- Carries the power electronics in an underwater vehicle's hull, between two end bulkheads.
- Datum: hull axis and mid-length; x aft, y to starboard. The mounting surface lies 52 mm below the axis.
- Bulkheads: inner faces at x = ±165 mm; M3 screws come through at y = ±24 mm, 68 mm below the axis.
- Units on top, on M3 screws from below:
  - gyro: x = −124, y = ±22
  - converter: x = −46, y = ±20
  - fuse block: x = 0, y = ±50
  - four aft speed controllers: x = 115 and 139, y = ±14 and ±42
  - two forward ones: x = −115 and −139, y = ±44
- Underneath: a camera on M3 screws at x = −71, y = ±12; its lead passes up at (−82, 30) through a grommet for a 9.5 mm hole.
- Total load 0.8 kg.
- It slides in through a 186 mm bore.
- Dry air. Two a year.

Two a year, with some two dozen holes in fixed places, suits one laser-cut blank folded on a brake. I choose 2.28 mm 5052-H32, which bends without cracking.

The deck is 140 mm wide. Its lower corners then lie 87 mm from the hull's axis, inside the 93 mm radius it has to pass. Both long edges are folded up to 12 mm overall, which makes the deck more than ten times as stiff in bending as the flat sheet. They stop 6 mm short of the plate's ends.

At each end two tabs, 24 mm wide, are bent down against the bulkhead. Their 4.2 mm holes, 16 mm below the top, take pressed-in M3 nuts, so the bulkhead screws go in from outside with no spanner behind. The units' holes are 3.4 mm, for screws into the units' own threads.

CAD program (FreeCAD, mm):

```python
"""Lower deck."""

import math

import FreeCAD as App
import Part
from FreeCAD import Vector

BOW, STERN, PORT, STARBOARD = -1, 1, -1, 1
ENDS, SIDES = (BOW, STERN), (PORT, STARBOARD)
CLEAR = {3: 3.4}
CLINCH_D = 4.2
TRAY_X = 168
BULKHEAD_T = 3.04
TAB_END = TRAY_X - BULKHEAD_T
DECK_T, DECK_BEND, DECK_L, DECK_LIP = 2.28, 2.5, 314, (302, 12)
TAB_W, TAB_DROP, TAB_HOLE = 24, 24, 16
DECK_W, TAB_Y, DECK_WAY = 140, 24, 1  # width, y of the tabs, which way its long edges are folded
CAMERA_WAY, GROMMET_HOLE = (-82, 30), 9.5
CAMERA_HOLES = 24
DOWN_CAMERA_X = -71
CONTROLLER_SCREWS = [(-16, 0), (8, 0)]
CONTROLLER_X, CONTROLLERS = 131, [(BOW, -44), (BOW, 44), (STERN, -42), (STERN, 42), (STERN, -14), (STERN, 14)]  # at the tray's ends, sockets outward
UNITS = {  # place, screws
    "Gyro": ((-124, 0), [(0, -22), (0, 22)]),
    "Converter": ((-46, 0), [(0, -20), (0, 20)]),
    "Bus block": ((0, 0), [(0, -50), (0, 50)]),
}


def deck_holes():
    """(x, y, diameter) of the holes that are cut with a deck's blank."""
    holes = [(at[0] + x, at[1] + y, CLEAR[3]) for at, screws in UNITS.values() for x, y in screws]
    holes += [(end * (CONTROLLER_X + x), at_y + end * y, CLEAR[3]) for end, at_y in CONTROLLERS for x, y in CONTROLLER_SCREWS]
    return holes + [(DOWN_CAMERA_X, side * CAMERA_HOLES / 2, CLEAR[3]) for side in SIDES] + [(*CAMERA_WAY, GROMMET_HOLE)]


def deck_flat():
    """Half the width between the two long bends."""
    return DECK_W / 2 - DECK_BEND - DECK_T


def deck_plate():
    flat = deck_flat()
    plate = Part.makeBox(DECK_L, 2 * flat, DECK_T, Vector(-DECK_L / 2, -flat, -DECK_T))
    return plate.makeFillet(4, [e for e in plate.Edges if e.BoundBox.ZLength > DECK_T / 2])


def fold(angle, start, face, high, width, way=-1):
    """A flange of a deck, along x turned by 'angle' about z: it leaves the plate at 'start', and its outside stands at 'face'. way: 1 up, -1 down."""
    outside, inside = (-DECK_T, 0) if way == 1 else (0, -DECK_T)
    outer_r = DECK_BEND + DECK_T
    bend_x, bend_z = face - outer_r, outside + way * outer_r
    top = outside + way * high
    c = math.sqrt(0.5)

    def point(x, z):
        return Vector(x, -width / 2, z)

    def bend(r):
        """Start, middle and end of a bend, from the plate to the flange."""
        return [point(bend_x, bend_z - way * r), point(bend_x + r * c, bend_z - way * r * c), point(bend_x + r, bend_z)]

    outer, inner = bend(outer_r), bend(DECK_BEND)
    section = Part.Wire([
        Part.LineSegment(point(start, outside), outer[0]).toShape(),
        Part.Arc(*outer).toShape(),
        Part.LineSegment(outer[2], point(face, top)).toShape(),
        Part.LineSegment(point(face, top), point(face - DECK_T, top)).toShape(),
        Part.LineSegment(point(face - DECK_T, top), inner[2]).toShape(),
        Part.Arc(*inner[::-1]).toShape(),
        Part.LineSegment(inner[0], point(start, inside)).toShape(),
        Part.LineSegment(point(start, inside), point(start, outside)).toShape(),
    ])
    flange = Part.Face(section).extrude(Vector(0, width, 0))
    flange.rotate(Vector(0, 0, 0), Vector(0, 0, 1), angle)
    return flange


def make_lower_deck():
    """A plate with folded edges, and two tabs bent down at each end; z = 0 is its top."""
    folds = []
    for side in SIDES:
        folds.append(fold(side * 90, deck_flat() - 1, DECK_W / 2, DECK_LIP[1], DECK_LIP[0], DECK_WAY))
        for end in ENDS:
            tab = fold(180 if end == BOW else 0, DECK_L / 2, TAB_END, TAB_DROP, TAB_W)
            tab.translate(Vector(0, side * TAB_Y, 0))
            folds.append(tab)
    plate = deck_plate().multiFuse(folds).removeSplitter()

    holes = [Part.makeCylinder(d / 2, DECK_T, Vector(x, y, -DECK_T)) for x, y, d in deck_holes()]
    holes += [
        Part.makeCylinder(CLINCH_D / 2, DECK_T, Vector(end * TAB_END, side * TAB_Y, -TAB_HOLE), Vector(-end, 0, 0))
        for end in ENDS for side in SIDES
    ]
    return plate.cut(holes)


result = make_lower_deck()
Part.show(result)
```
